Touching a bar across the cab's side window tells a rat-driven car to turn. Describe the left side from the cab's axis: x forward, y outward; the bar is level.

- The window runs from x = 31 to 81. Below it, as far forward as x = 68, the wall's outer face is at y = 59.
- The bar is held in two 2.5 mm holes in the 0.8 mm wall. The rear one, at x = 20, is in the floor of a hand grip whose outer face is at y = 46. The front one, at x = 88, has its outer face at y = 61.
- Two upright 2 mm wires lie outside the wall at x = 48 and 65, with inner faces at y = 59. The bar must touch both, for solder.
- It is fitted from inside the cab and must not come back in.
- It carries 5.9 N at mid-span and conducts; no ends inside.
- The right side uses the same part turned over. 20 a year.

The two holes lie at different depths, so the bar is a staple with a step in it, bent from 2 mm hard-drawn copper wire.

From the rear hole it runs at y = 43, just inside the grip's wall. Between x = 33 and 44 it steps out to y = 58. That stretch lies in the window, where no wall is in the way. At y = 58 the wire's outer face is at 59, flush against the two uprights.

Over the 68 mm between holes, 5.9 N makes 5.9 × 68/4 / 0.785 = 128 MPa, against a yield of 300.

The legs stay straight until they have been pushed out through the holes. They are then hooked toward each other at a 2 mm radius. The turn is 115°, more than square, so the 2.2 mm tails point back at the wall and the bar can't be drawn in. The other bends have a 3 mm radius.

The model, in build123d:

```python
"""Upper grid bar. Its rear end dips into the grip recess."""

import math
from build123d import *

JAR_W = 122
WAIST = 2
GRIP_Y = 46
WIRE_D = 2
WIRE_BEND = 3
HOOK_R = 2
HOOK_TURN = 115
HOOK_TAIL = 2.2
SIDE_BAR_X = (20, 88)
SIDE_BAR_KINK = (33, 44)
LAP_GAP = 0.05
WAIST_Y = JAR_W / 2 - WAIST
UPRIGHT_Y = WAIST_Y + WIRE_D / 2
SIDE_BAR_WALL = (WAIST_Y, GRIP_Y)  # the wall at the rear end of the lower and of the upper bar


def polar(radius, degrees):
    return radius * math.cos(math.radians(degrees)), radius * math.sin(math.radians(degrees))


def bent_wire(corners, diameter, radius):
    with BuildPart() as wire:
        with BuildLine() as path:
            FilletPolyline(*corners, radius=radius)
        with BuildSketch(Plane(corners[0], z_dir=Vector(corners[1]) - Vector(corners[0]))):
            Circle(diameter / 2)
        sweep(path=path.line, transition=Transition.ROUND)
    return wire.part


def arc_setback(radius, degrees):
    """From a bend's corner to where its arc begins."""
    return radius * math.tan(math.radians(degrees / 2))


def side_bar_path(wall, turned):
    """A level bar of the left grid, flat in z = 0; wall is where its rear leg comes out. It is pushed out through its two holes
    from inside the cab, and its legs are then hooked over onto the wall. The right bar is the same one turned over."""
    (back, front), (dip, rise), setback = SIDE_BAR_X, SIDE_BAR_KINK, arc_setback(HOOK_R, HOOK_TURN)

    def leg(x, y, way):
        if not turned:
            return [(x, y + LAP_GAP + HOOK_R * math.radians(HOOK_TURN) + HOOK_TAIL, 0)]
        corner, (up, along) = y + LAP_GAP + setback, polar(setback + HOOK_TAIL, HOOK_TURN)
        return [(x, corner, 0), (x + way * along, corner + up, 0)]

    low, high = wall - WIRE_BEND - LAP_GAP, UPRIGHT_Y - WIRE_D
    return [*leg(back, wall, 1)[::-1], (back, low, 0), (dip, low, 0), (rise, high, 0), (front, high, 0), *leg(front, JAR_W / 2, -1)]


corners = side_bar_path(SIDE_BAR_WALL[1], True)

result = bent_wire(corners, WIRE_D, [HOOK_R, *[WIRE_BEND] * (len(corners) - 4), HOOK_R])
```
